In a home battery module, 22 cells stand in two rows on a painted steel floor. Their cans may be at up to 1000 V DC to the case, so something must insulate them from below.

What the liner has to do:
- Lie under both rows at once. Side by side and wrapped in their own side films, they measure 439 x 305 mm.
- Rest on two flat steel platforms, one under each row, with a gap of about 28 mm between them.
- Fit between two steel beams that cross the floor at the rows' ends, 443 mm apart, and stay below the rows' end plates, whose undersides lie 13.5 mm above the cells' undersides.
- Overlap the side films, which end level with the cells' undersides, by at least 10 mm in height, so that there is no short path over the edge.
- Let the finished rows be lowered in from above without catching.
- Bear 31.5 kg of cells.
- Pass most of the cells' 45 W down into the floor, which is their main cooling.

Yearly need: 100,000.

A flat sheet would leave an open edge at the foot of the side films, so the liner is a shallow tray. Its sides rise 13 mm outside the films, and the path from can to case has to climb that overlap.

I vacuum form it from 0.5 mm flame-retardant polycarbonate. Solid film insulates well at this thickness and hardly hinders heat: 45 W through 0.12 m² at 0.2 W/m·K costs about 1 K.

Inside, the floor measures 440.6 x 306.6 mm, 0.8 mm more than the rows on every side. The walls lean out by 3°, which frees the tray from its forming block and guides the rows in. That brings the end walls within about 0.1 mm of the beams; where one touches, the thin film bends inward, and there it has over 1 mm to the row. Their top edges stay 0.5 mm below the end plates, so the sides can't be made taller. A 0.8 mm radius runs round the bottom edge, inside the clearance, so the cells stand flat. One tray covers both rows, so there is no joint between them.

The model, in build123d:

```python
"""Floor liner."""

from build123d import *

cells = 11
cell_t = 38
cell_w = 148
pad_gap = 2
film = 0.5
tray_h = 13
tray_gap = 0.8
pitch = cell_t + pad_gap
row_l = cells * pitch - pad_gap + 2 * film
row_y = 77.5


def grown(size, radius, by, **options):
    return RectangleRounded(size[0] + 2 * by, size[1] + 2 * by, radius + by, **options)


def level(z):
    return Plane.XY.offset(z)


def edges_at(part, z):
    return part.edges().filter_by_position(Axis.Z, z - 0.01, z + 0.01)


end_liner_w = cell_w + 4 * film


def tray_form(skin, top=tray_h):
    """The room within the floor liner's inner face (skin 0) or its outer one."""
    with BuildPart() as p:
        with BuildSketch(level(-skin)):
            grown((row_l, 2 * row_y + end_liner_w), 2, tray_gap + skin)
        extrude(amount=top + skin, taper=-3)
        fillet(edges_at(p, -skin), tray_gap + skin)
    return p.part


outer, inner = tray_form(film), tray_form(0)
with BuildPart() as p:
    add(outer)
    add(inner, mode=Mode.SUBTRACT)

result = p.part
```
